This piece ties both arms, the neck and two lifting lugs to the torso posts of a 39.5 kg robot, 150 a year; hung up, the whole 387 N passes through it, and each arm drive adds up to 35 N m. With x sideways from the middle, y backward and z above the floor, each arm drive (55 mm can, four M3 on a 61 mm circle) has its flange on a plane through x 90.8, z 1097.6, its axis rising outward at 10 degrees and its tail reaching in to x 51; the neck drive (40 mm can, four M2.5 on 45) sits upright on z 1141.5. The posts, x ±75.5 to ±96 and y -11 to 11, end at z 1056, with M5 threads in their front face, y -11, at x ±86, z 1031 and 1047; the lugs stand on z 1135 with M5 screws at x ±73, y ±9, and cover screws run fore and aft, M3 at x ±34, z 1120 and 2.9 mm thread-forming ones at x ±40, z 1148.

Three drives at fixed angles to each other call for one stiff piece, so I mill a portal from a block of aluminium 7075-T6. Bolted plates would add joints between the seats.

Two leaning walls, 14 mm thick, hold the arm drives, and a 9 mm deck holds the neck drive. The piece is 67 mm deep fore and aft, the width of the arm drives' flanges. The middle stays open for the drives' tails.

The walls stand on the posts' ends. From each a 12 mm thick leg runs down the post's front face to z 1022 and takes two M5 screws. Lifting load then passes from the lugs through the walls into four screws, on average under 97 N of shear each at rest, as the arms and the head hang on this piece itself.

The lugs' seats are level, with M5 threads 8 mm deep. Small tabs above and below the deck take the cover screws. Inside corners have radii of 5 to 10 mm for stout cutters. The shoulder seats are cut on an angle plate.

The part in CadQuery (millimetres):

```python
"""Shoulder girdle."""

import math
import cadquery as cq

AXIS_TILT = 10  # the shoulder pitch axes slope up and out
SHOULDER_X, SHOULDER_Z = 110, 1101  # middle of the seam between chest and shoulder
NECK_Z = 1160  # face of the neck yaw drive

DRILL_POINT = 0.3  # 118 degrees, times the diameter
LEAD = 0.4  # lead-in chamfers

# joint drives: can diameter, depth of the seat below the output face, radius of the flange screws
SMALL_CAN, SMALL_SEAT, SMALL_MOUNT_R = 55, 19.5, 30.5
MINI_CAN, MINI_SEAT, MINI_MOUNT_R = 40, 18.5, 22.5

COVER_HOLE, FORMING_HOLE = 3.4, 3.1
DEEP_CORNER = 5
KEEL = 11
POST_END = 1056
POST_X = 86
LAP_SCREWS = (1031, 1047)
GIRDLE_HALF, GIRDLE_WALL, DECK, LUG_DECK = 33.5, 14, (NECK_Z - MINI_SEAT - 9, NECK_Z - MINI_SEAT), 1135
LAP = (1022, 12)  # lower end of the girdle's legs, their thickness; its walls stand on the torso frame's posts
CHEST_TAB = (34, 1120, 7, 5)  # under the deck: x and z of the screw, half width, half thickness
COWL_TAB, COWL_SCREW = (6, 5, 1154), (40, 1148)  # half width, half thickness, top
LUG_SCREWS = (73, 9)


def prism(points, start, end):
    """An outline through points (x, z) or (x, z, corner radius), drawn out along Y."""
    body = cq.Workplane("XZ", origin=(0, end, 0)).polyline([p[:2] for p in points]).close().extrude(end - start)
    for x, z, r in [p for p in points if len(p) > 2]:
        body = body.edges(cq.selectors.NearestToPointSelector((x, (start + end) / 2, z))).fillet(r)
    return body


def turned(places, section):
    """Round tools from a half section (radius, depth), one at each place on a workplane."""
    tool = cq.Workplane("XZ").polyline([(r, -depth) for r, depth in section]).close().revolve(360, (0, 0, 0), (0, 1, 0)).val()
    return places.eachpoint(lambda loc: tool.moved(loc), useLocalCoordinates=True)


def tapped(places, d, drill, thread, depth, point=DRILL_POINT):
    """Tapped for a length, drilled deeper."""
    return turned(places, [(0, 0), (d / 2, 0), (d / 2, thread), (drill / 2, thread), (drill / 2, depth), (0, depth + point * drill)])


def seat_bore(plane, d, depth):
    """The bore that locates a drive."""
    r = d / 2
    return turned(cq.Workplane(plane).pushPoints([(0, 0)]), [(0, 0), (r + LEAD, 0), (r, LEAD), (r, depth), (0, depth)])


tilt = math.radians(AXIS_TILT)


def at_height(out, z):
    """A place (x, z) on the plane square to the shoulder axis, at a distance out from the seam."""
    x0, z0 = SHOULDER_X + out * math.cos(tilt), SHOULDER_Z + out * math.sin(tilt)
    return x0 - (z - z0) * math.tan(tilt), z


seat, (under, top), bottom = -SMALL_SEAT, DECK, POST_END
front = [(0, under), (34, under, 10), (44, 1124), (*at_height(seat - GIRDLE_WALL, 1124), DEEP_CORNER), at_height(seat - GIRDLE_WALL, bottom),
         at_height(seat, bottom), at_height(seat, LUG_DECK), (57, LUG_DECK, DEEP_CORNER), (50, top), (0, top)]
inner, outer = at_height(seat - GIRDLE_WALL, bottom)[0], at_height(seat, bottom)[0]
lap = [at_height(seat - GIRDLE_WALL, bottom + 4), (inner, bottom, 10), (inner - 4, bottom - 7), (inner - 4, LAP[0]),
       (outer, LAP[0]), (outer, bottom), at_height(seat, bottom + 4)]
x, z, wide, thick = CHEST_TAB
tab = [(x - wide - 6, under + 2), (x - wide - 6, under), (x - wide, under, DEEP_CORNER), (x - wide, z - 10, 6),
       (x + wide, z - 10, 6), (x + wide, 1124, DEEP_CORNER), (x + wide + 6, 1124), (x + wide + 6, under + 2)]
cowl_tab = (
    cq.Workplane("XY", origin=(COWL_SCREW[0], 0, top))
    .rect(2 * COWL_TAB[0], 2 * COWL_TAB[1])
    .extrude(COWL_TAB[2] - top)
)

half = (
    prism(front, -GIRDLE_HALF, GIRDLE_HALF)
    .union(prism(lap, -KEEL - LAP[1], -KEEL))
    .union(prism(tab, -thick, thick))
    .union(cowl_tab)
)

# shoulder drive
axis = cq.Vector(math.cos(tilt), 0, math.sin(tilt))
shoulder = cq.Plane(origin=cq.Vector(SHOULDER_X, 0, SHOULDER_Z) + axis * seat, xDir=(0, 1, 0), normal=axis)
half = half.cut(seat_bore(shoulder, SMALL_CAN, GIRDLE_WALL + 4))
half = half.cut(tapped(cq.Workplane(shoulder).polarArray(SMALL_MOUNT_R, 45, 360, 4), 3, 2.5, 8.5, 10))

# screws of the cowl, the chest cover, the posts and the lugs
half = (
    half
    .cut(cq.Workplane("XZ").pushPoints([COWL_SCREW]).circle(FORMING_HOLE / 2).extrude(COWL_TAB[1], both=True))
    .cut(cq.Workplane("XZ").pushPoints([(x, z)]).circle(COVER_HOLE / 2).extrude(thick, both=True))
    .cut(cq.Workplane("XZ", origin=(0, -KEEL, 0)).pushPoints([(POST_X, h) for h in LAP_SCREWS]).circle(5.5 / 2).extrude(LAP[1]))
)
lugs = cq.Workplane("XY", origin=(0, 0, LUG_DECK)).pushPoints([(LUG_SCREWS[0], end * LUG_SCREWS[1]) for end in (1, -1)])
half = half.cut(tapped(lugs, 5, 4.2, 8, 10.4))

girdle = half.mirror("YZ", union=True)

# neck drive
neck = cq.Plane(origin=(0, 0, top), xDir=(0, 1, 0), normal=(0, 0, 1))
girdle = girdle.cut(seat_bore(neck, MINI_CAN, top - under))
girdle = girdle.cut(tapped(cq.Workplane(neck).polarArray(MINI_MOUNT_R, 45, 360, 4), 2.5, 2.05, 7, top - under, point=0))

result = girdle
```
